- Joins a reducer's turning carrier to a robot's forearm and carries that axis's end stop, at 0°. 200 a year.
- Datum: carrier face, z = 0; forearm toward −z.
- Carrier: Ø200; twelve M12 on Ø156 from 0°; Ø10 dowel, 12 proud, at radius 78, 15°.
- Standing reducer case: Ø232 from z = 9, Ø276 from z = 31; screw heads out to Ø272 from z = 21. A Ø292 housing starts at z = 43.
- Forearm: face at z = −28; bore Ø200, 6 deep; twelve M10 on Ø262 from 0°; dowel hole Ø10 at radius 131, 15°.
- Sealed cable tube: Ø60, flanged on the forearm side, four M5 on Ø82 at 45°.
- Grease drains from radius 39, 255°.
- Stop finger: 14 kN near radius 170, between z = 3 and 31. Its pivot's screw head begins at radius 184.
- Torque 2.4 kN m, bending 6.2 kN m at peak.
- A 4 mm key on the rim at 90° sets zero.

The ring has to pass bending and torque between two bolt circles and take a blow on one lug. I cast it in ductile iron, so the lug is part of the ring and the outside can stay as cast. Both ends are turned.

The web is 28 mm thick. Behind it a skirt with a 280 mm bore runs back to z = 41. It clears the case flange by 2 mm all round, its screw heads by 3 mm endways, and the housing by 2 mm.

The lug ends at radius 181, just inside the pivot's screw head. It is 26 mm wide at the root and about 30 mm thick there: 14 000 × 24 / 3400 gives about 100 MPa.

A Ø199.9 spigot centres the forearm. Twelve M10 screws at 40 kN each hold 12 × 40 × 0.15 × 0.131 = 9.4 kN m by friction, so the dowels only set the angle. A radial passage from the rim, closed by an M12 plug, drains the grease.

The part in CadQuery (millimetres):

```python
"""Adapter ring."""

import math
import cadquery as cq

DRAFT = 1.5
DRILL_POINT = 118
LEAD = 1  # lead-in chamfer of pilots and seats
WIDE_SLIP = 0.1  # off the diameter of a wide, turned spigot
ZERO_KEY = 4
RING_STEP = (2.7, 1.5)
PITCH = {5: 0.8, 10: 1.5}
CLEAR = {12: 13.5}


def polar(radius, angle, x=0, y=0):
    return x + radius * math.cos(math.radians(angle)), y + radius * math.sin(math.radians(angle))


def ring(diameter, count, start=0):
    return [polar(diameter / 2, start + k * 360 / count) for k in range(count)]


def flipped(spots):
    """The same spots, seen from the other side."""
    return [(x, -y) for x, y in spots]


def turned(corners):
    """A solid of revolution about z, from corners (radius, z)."""
    return cq.Workplane("XZ").polyline(corners).close().revolve(360, (0, 0, 0), (0, 1, 0))


def holes(plane, spots, d, depth, thread=0, pitch=0):
    """Like holes in one face, which looks at the drill. With thread, d is the thread's size and depth that of its core hole."""
    r = d / 2
    core = round(d - pitch + 0.001, 1) / 2 if thread else r
    tip = core / math.tan(math.radians(DRILL_POINT / 2))
    step = [(r, -thread), (core, -thread)] if thread else []
    hole = turned([(0, 0.5), (r, 0.5), *step, (core, -depth), (0, -depth - tip)]).val()
    return cq.Workplane(plane).pushPoints(spots).eachpoint(lambda place: hole.moved(place), True)


def tapped(plane, spots, size, depth):
    """Threads that a screw may enter to depth, with room under it for the tap."""
    pitch = PITCH[size]
    thread = math.ceil(depth + 2 * pitch)
    return holes(plane, spots, size, thread + math.ceil(2 * pitch), thread, pitch)


def radial(radius, angle, z):
    """The plane that touches a cylinder about z."""
    return cq.Plane(origin=(*polar(radius, angle), z), xDir=(0, 0, 1), normal=(*polar(1, angle), 0))


J4_OUTSIDE, J4_CARRIER = 276, 200
J4_SPOTS = ring(156, 12)

DOWEL_PRESS = 0.03
DOWEL_D, DOWEL_LENGTH, DOWEL_PROUD = 10, 30, 12
J4_DOWEL_SPOT = polar(78, 15)
ROOT_DOWEL_SPOT = polar(131, 15)
DRAIN_SIZE = 12  # the long drains, M12 x 1.5
DRAIN_PITCH, DRAIN_PLUG = 1.5, 10  # pitch and length of their DIN 906 plugs

BARREL_R = 146
TUBE4_D = 60
ADAPTER_WEB, ADAPTER_SPIGOT, ADAPTER_END = 28, 200, 41
ROOT_SPOTS = ring(262, 12)


def ring_step(d, z):
    """The turned mouth of a bore that runs up from z, with the step for its O-ring."""
    wide, deep = RING_STEP
    return [(d / 2 + wide, z), (d / 2 + wide, z + deep), (d / 2 + LEAD / 2, z + deep), (d / 2, z + deep + LEAD / 2)]


ADAPTER_FRONT = cq.Plane(origin=(0, 0, -ADAPTER_WEB), xDir=(1, 0, 0), normal=(0, 0, -1))
ADAPTER_BACK = cq.Plane.named("XY")
ADAPTER_NECK, ADAPTER_SKIRT, J4_LUG_R = 142, (121, J4_OUTSIDE / 2 + 2), 181
ADAPTER_PARTING, J4_LUG = 22, (26, 12)  # the stop lug's back, and its width at root and tip
J4_DRAIN_R, J4_DRAIN_ANGLE = 39, 255
SPIGOT_R = (ADAPTER_SPIGOT - WIDE_SLIP) / 2
ADAPTER_FRONT_PROFILE = [(ADAPTER_NECK, -ADAPTER_WEB), (SPIGOT_R, -ADAPTER_WEB), (SPIGOT_R, -ADAPTER_WEB - 4),
                         (SPIGOT_R - LEAD, -ADAPTER_WEB - 5),
                         (90, -ADAPTER_WEB - 5), (90, -ADAPTER_WEB), *ring_step(TUBE4_D, -ADAPTER_WEB)]
ADAPTER_BACK_PROFILE = [(TUBE4_D / 2, 0), (J4_CARRIER / 2, 0), (J4_CARRIER / 2, 4), (J4_CARRIER / 2 + LEAD, 5), (ADAPTER_SKIRT[0], 5),
                        (ADAPTER_SKIRT[0], 18), (ADAPTER_SKIRT[1], 18), (ADAPTER_SKIRT[1], ADAPTER_END), (BARREL_R, ADAPTER_END)]

# stop lug
root, tip = (wide / 2 for wide in J4_LUG)
lug_outline = (
    cq.Sketch()
    .polygon([(BARREL_R - 5, -root - 1), (J4_LUG_R, -tip), (J4_LUG_R, tip), (BARREL_R - 5, root + 1), (BARREL_R - 5, -root - 1)])
    .vertices(">X")
    .fillet(3)
)
parting = cq.Workplane("XY", origin=(0, 0, ADAPTER_PARTING))
lug = parting.placeSketch(lug_outline).extrude(-34, taper=DRAFT).cut(
    cq.Workplane("XZ")
    .polyline([(BARREL_R - 9, -12), (J4_LUG_R + 2, 10), (J4_LUG_R + 2, -13), (BARREL_R - 9, -13)])
    .close()
    .extrude(20, both=True)
)

# zero mark, with draft both ways from the parting
mark_low, mark_high = (
    cq.Workplane("XY", origin=(0, BARREL_R - 0.75, ADAPTER_PARTING)).rect(20, 6.5).extrude(amount, taper=DRAFT)
    for amount in (-29, 18)
)

# The ring between the profiles of its two ends; its outside stays as cast.
adapter = (
    turned([*ADAPTER_BACK_PROFILE, (BARREL_R + 0.5, ADAPTER_PARTING), (BARREL_R - 0.3, -8), (ADAPTER_NECK + 0.4, -13),
            *ADAPTER_FRONT_PROFILE])
    .union(lug)
    .union(mark_low)
    .union(mark_high)
)

# screw holes
adapter = (
    adapter
    .cut(tapped(ADAPTER_FRONT, ROOT_SPOTS, 10, 18))
    .cut(holes(ADAPTER_FRONT, flipped(J4_SPOTS), CLEAR[12], ADAPTER_WEB + 3))
    .cut(tapped(ADAPTER_FRONT, ring(82, 4, 45), 5, 10))
)

# dowel holes
adapter = (
    adapter
    .cut(holes(ADAPTER_BACK, [J4_DOWEL_SPOT], DOWEL_D, DOWEL_PROUD + 3))
    .cut(holes(ADAPTER_FRONT, flipped([ROOT_DOWEL_SPOT]), DOWEL_D - DOWEL_PRESS, DOWEL_LENGTH - DOWEL_PROUD + 3))
)

# drain: a long passage, closed by a flush plug
adapter = (
    adapter
    .cut(holes(radial(ADAPTER_NECK + 0.5, J4_DRAIN_ANGLE, -18), [(0, 0)], DRAIN_SIZE, ADAPTER_NECK - J4_DRAIN_R + 1,
               DRAIN_PLUG + 4 * DRAIN_PITCH, DRAIN_PITCH))
    .cut(holes(ADAPTER_BACK, [polar(J4_DRAIN_R, J4_DRAIN_ANGLE)], 6, 18))
)

# At the joint's zero a setting key slides into both grooves of a pair.
zero_groove = cq.Workplane(radial(BARREL_R, 90, 29)).slot2D(28 + ZERO_KEY, ZERO_KEY).extrude(2.5 + 1)

# The groove's floor touches the rim in one point, where the cone around it stays parted.
result = adapter.cut(zero_groove, clean=False)
```
